Design the lid over the electronics of a survey drone, for 200 aircraft a year. A satellite receiver sits right beneath it, so signals must pass. It carries no load, but must keep rain out and come off for service.

All sizes in mm; heights are above the arm plane.
- It lies in a hexagonal recess 212 across flats with corners of radius 41, at 0° and every 60° from there.
- The metal ring below has its top at 20, a round opening of 188 diameter, and M2.5 threads at radius 100, at 30° and every 60° from there.
- A soft foam gasket, 3 thick, lies on the ring; it should be squeezed by 0.5 to 1.
- The receiver reaches 33 high, within 25 of the centre.
- The outside continues the body's dome: sphere radius 520, crown at 38.

The lid must pass radio waves, which rules out metal. At 200 a year, sintered PA12 needs no mould. It is built dome up, then filled and painted.

The skin is 2 mm thick, so its underside is 36 mm high at the centre and clears the receiver. The outline leaves 0.4 mm to the recess all round.

Foam alone would let each screw squeeze it differently. A 6 mm stop at each screw therefore reaches through the gasket to the ring and holds the rim 2.2 mm above it. The foam is squeezed by 0.8 mm however hard the screws are turned.

A round lip, 2 mm thick, reaches 1 mm into the ring's opening. It stiffens the rim. With 0.4 mm of play all round, as much as the outline has, it does not centre the lid; the screws do, with 0.2 mm all round in their 2.9 mm holes. The screws pass through 9 mm bosses, and their heads sink into 5.2 mm counterbores below the dome.

The model, in build123d:

```python
"""Cover."""

import math
from build123d import *

ARMS = 6
ARM_STEP = 360 / ARMS
CLEAR = {2: 2.4, 2.5: 2.9, 3: 3.4, 4: 4.5}  # clearance holes
CROWN_Z, DOME_R = 38, 520
COVER_SKIN = 2
SEAM_FLAT, SEAM_CORNER, SEAM_GAP = 106, 41, 0.4
HATCH_FLAT, COVER_RIM_FLAT, COVER_STOP_D = 94, 101, 6
LEDGE_Z, HATCH_RING_T, GASKET_T, GASKET_SQUEEZE = 17, 3, 3, 0.8
GASKET_Z = LEDGE_Z + HATCH_RING_T
COVER_Z = GASKET_Z + GASKET_T - GASKET_SQUEEZE
COVER_SCREW_R, COVER_SEAT_Z = 100, 25.5


def polar(r, angle):
    return r * math.cos(math.radians(angle)), r * math.sin(math.radians(angle))


def rod(d, start, end, along="Z", at=(0, 0)):
    """A cylinder between two places on an axis; at gives the other two coordinates."""
    i = "XYZ".index(along)
    origin, way = [*at[:i], min(start, end), *at[i:]], [float(k == i) for k in range(3)]
    return Solid.make_cylinder(d / 2, abs(end - start), Plane(origin, z_dir=way))


def hexagon(flat, z=0):
    """The recess's six-sided outline, offset to this radius at the flats."""
    with BuildSketch(Plane.XY.offset(z)) as sketch:
        RegularPolygon(flat, ARMS, major_radius=False)
        fillet(sketch.vertices(), SEAM_CORNER + flat - SEAM_FLAT)
    return sketch.sketch


COVER_SCREWS = [polar(COVER_SCREW_R, ARM_STEP * (k + 0.5)) for k in range(ARMS)]

with BuildPart() as room:
    extrude(hexagon(COVER_RIM_FLAT, COVER_Z - 1), 30)
    with Locations((0, 0, CROWN_Z - DOME_R)):
        Sphere(DOME_R - COVER_SKIN, rotation=(0, 90, 0), mode=Mode.INTERSECT)
    add([rod(9, 0, 50, at=at) for at in COVER_SCREWS], mode=Mode.SUBTRACT)
with BuildSketch(Plane.XY.offset(GASKET_Z - 1)) as lip:  # stiffens the rim, and reaches into the ring's opening with some play
    Circle(HATCH_FLAT - SEAM_GAP)
    Circle(HATCH_FLAT - SEAM_GAP - COVER_SKIN, mode=Mode.SUBTRACT)
with BuildPart() as cover:
    extrude(hexagon(SEAM_FLAT - SEAM_GAP, COVER_Z), 30)
    add(room.part, mode=Mode.SUBTRACT)
    extrude(lip.sketch, 30)
    add([rod(COVER_STOP_D, GASKET_Z, COVER_Z, at=at) for at in COVER_SCREWS])  # stops that set the gasket's squeeze
    with Locations((0, 0, CROWN_Z - DOME_R)):
        Sphere(DOME_R, rotation=(0, 90, 0), mode=Mode.INTERSECT)
    add([hole for at in COVER_SCREWS for hole in (rod(CLEAR[2.5], 0, 50, at=at), rod(5.2, COVER_SEAT_Z, 50, at=at))], mode=Mode.SUBTRACT)

result = cover.part
```
